Torque has to leave a pool robot's dry motor box through a pair of lip seals. Distances run outward from the gear motor's front face.
- Gear motor: hollow output, 8.05 mm bore with a flat 3.03 mm from the axis, open 17.5 mm deep.
- Seals: two, for a 10 mm shaft, from 3.5 to 17.5 mm, pushed on from outside after the shaft is in.
- Belt pulley: turned by a 3 x 20 mm cross pin at 24.5 mm. It runs in bearings of its own with an 11 mm bore round the shaft, so no belt pull reaches the shaft.
- Torque: 2.4 N m stalled. Speed: 55 rpm, both ways.
- Chlorinated water outside, 0.5 bar.
- The shaft must not creep out of the motor.
- 30,000 a year.

Chlorinated water and a rubbing lip call for stainless 316, turned from bar. The seal land is plunge ground, because turning leaves a fine spiral that can pump water past the lip.

The inner end is 8 mm with a flat 3 mm from the axis, and goes 16.5 mm into the motor. The flat drives, and retaining compound holds the shaft in. A shoulder to 10 mm stops it at the motor's face.

The 10 mm part is 30 mm long, enough for both seals and the pin. Its tip tapers from 10 to 8.5 mm over the last 2 mm, so the seals' lips ride up without being cut. They also pass the pin's hole, which a thin sleeve must cover meanwhile. The pin's hole is 2.98 mm, a press fit for the 3 mm pin.

With torque only, a full 8 mm round would see 16 x 2,400 / (π x 8³) = 24 MPa. The flat raises that to about 34 MPa, still far below yield.

CAD program (CadQuery, mm):

```python
"""Output shaft. Its flat drives, retaining compound keeps it in the gear motor, and its seal land is plunge ground.

z runs outward along the shaft; the gear motor's front face lies at z = 113.5.
"""

import cadquery as cq

SHAFT_D, SHAFT_END_D, SHAFT_FLAT, SHAFT_X, SHEAR_PIN_X, SHEAR_PIN = 10, 8, 3, (97, 113.5, 143.5), 138, (3, 20)

start, shoulder, end = SHAFT_X
r, small = SHAFT_D / 2, SHAFT_END_D / 2

shaft = (
    cq.Workplane("XZ")
    .polyline([
        (0, start),
        (small - 0.5, start),
        (small, start + 0.5),
        (small, shoulder),
        (r, shoulder),
        (r, end - 2),
        (r - 0.75, end),
        (0, end),
    ])
    .close()
    .revolve(360, (0, 0), (0, 1))
)

flat = cq.Workplane("XY", origin=(SHAFT_FLAT, -r, start - 1)).box(
    r + 1 - SHAFT_FLAT, 2 * r, shoulder - start + 1, centered=False
)
pin_hole = (
    cq.Workplane("XZ", origin=(0, 0, SHEAR_PIN_X))
    .circle((SHEAR_PIN[0] - 0.02) / 2)
    .extrude(r + 1, both=True)
)

result = shaft.cut(flat).cut(pin_hole)
```
